This body holds a robot's steering rack and pinion; 50 a year. The datum is the upright pinion axis at rack height. The 20 mm rack crosses 23.5 mm ahead of it in two plastic guides, 26 mm outside and 20 mm deep, whose 10 mm collars must stop the 192 mm rack at ±44 mm; a set screw from below holds each, 10 mm in from its collar. The pinion is 33 mm across, with a 10 mm journal below in a bush of 12 mm outside. A motor plate sits 25 mm above the datum on four M6 screws, at 2 mm ahead and 25 mm behind, 35 mm to each side. An encoder sits 25 mm below on two M4, 24 mm to each side. The frame plate lies 46.5 mm ahead, with four M6 holes 60 × 37 mm apart. Peak pinion torque is 15 N m, outdoors.

The neighbours set the block's faces. The motor plate 25 mm above and the encoder 25 mm below make it 50 mm high, and the rack's stop makes it 2 × (96 − 44 − 10) = 84 mm wide. It is 80 mm long, which leaves 8.5 mm behind the rear motor screws' centres.

One block keeps rack and pinion at their distance. At fifty a year, 6061 flat bar on the mill needs no casting tool. The rack's 26 mm bore runs straight through, so both guides are in line. A 36 mm pocket from above gives the pinion 1.5 mm all round and breaks into that bore where the teeth mesh. Its floor is 14 mm thick and reamed to 12 mm for the bush.

The rack pushes sideways with 15 / 0.015 = 1,000 N, which is 250 N of shear on each of the four M6 screws in the front face. As it acts 23 mm from that face, it also pulls two of them with about 190 N each. Their threads are 11 mm deep and pass above and below the bore. Tumbling breaks the edges.

The model, in build123d:

```python
"""Rack housing. About the pinion's axis, at the rack's height."""

from build123d import *

SIDES = (-1, 1)  # left, right
PITCH = {3: 0.5, 4: 0.7, 5: 0.8, 6: 1, 8: 1.25, 10: 1.5, 12: 1.75, 16: 2}
BULKHEAD_X, BULKHEAD_T = 60, 5
RACK_X = 88
RACK_D = 20
STEER_MODULE, STEER_TEETH = 1.5, 20
RACK_PITCH_LINE = RACK_D / 2 - STEER_MODULE
PINION_X = RACK_X + RACK_PITCH_LINE + STEER_MODULE * STEER_TEETH / 2
RACK_BOX = (80, 84, 50)
GUIDE_D = 26
RACK_BOX_X = BULKHEAD_X + BULKHEAD_T - PINION_X  # its front face, from the pinion
RACK_BOLTS = [(a * 30, b * 18.5) for a in SIDES for b in SIDES]
STEER_PLATE_BOLTS = [(x, side * 35) for x in (-2, 25) for side in SIDES]
UP = (Align.CENTER, Align.CENTER, Align.MIN)
X = Vector(1, 0, 0)
Z = Vector(0, 0, 1)


def drilled(mouth, way, d, depth, **more):
    """A hole; more: ream=True, flat=True (a counterbore), milled=True, sink=the countersink's diameter."""
    return {"at": Vector(mouth), "along": Vector(way), "d": d, "depth": depth, **more}


def tapped(mouth, way, d, depth, pitch=None):
    return drilled(mouth, way, d, depth, pitch=pitch or PITCH[d])


def cutters(holes):
    """What these holes take away. A tap drill goes two pitches further than its thread."""
    solids = []
    for hole in holes:
        plane, r = Plane(hole["at"], z_dir=hole["along"]), hole["d"] / 2
        solids.append(Solid.make_cylinder(r, hole["depth"], plane))
        if "pitch" in hole:
            solids.append(Solid.make_cylinder(r - hole["pitch"] / 2, hole["depth"] + 2 * hole["pitch"], plane))
        if "sink" in hole:
            solids.append(Solid.make_cone(hole["sink"] / 2, 0, hole["sink"] / 2, plane))
    return solids


PINION_POCKET = (36, -11)  # diameter, floor
STEER_ENCODER_BOLTS = [(0, side * 24) for side in SIDES]
GUIDE_GROOVE_Z = -10
GUIDE_SCREWS = [(RACK_X - PINION_X, side * (RACK_BOX[1] / 2 + GUIDE_GROOVE_Z)) for side in SIDES]
RACK_BOX_HOLES = [*(tapped((RACK_BOX_X, y, z), X, 6, 11) for y, z in RACK_BOLTS),
                  *(tapped((x, y, -RACK_BOX[2] / 2), Z, 4, depth) for places, depth in ((STEER_ENCODER_BOLTS, 9), (GUIDE_SCREWS, 15)) for x, y in places)]
RACK_BOX_TOP_HOLES = [drilled((0, 0, PINION_POCKET[1]), -Z, 12, 15, ream=True), *(tapped((x, y, RACK_BOX[2] / 2), -Z, 6, 14) for x, y in STEER_PLATE_BOLTS)]

with BuildPart() as housing:
    with Locations((RACK_BOX_X + RACK_BOX[0] / 2, 0, 0)):
        Box(*RACK_BOX)
    with Locations((0, 0, PINION_POCKET[1])):
        Cylinder(PINION_POCKET[0] / 2, RACK_BOX[2], align=UP, mode=Mode.SUBTRACT)
    with Locations((RACK_X - PINION_X, 0, 0)):
        Cylinder(GUIDE_D / 2, RACK_BOX[1], rotation=(90, 0, 0), mode=Mode.SUBTRACT)
    add(cutters(RACK_BOX_HOLES + RACK_BOX_TOP_HOLES), mode=Mode.SUBTRACT)

result = housing.part
```
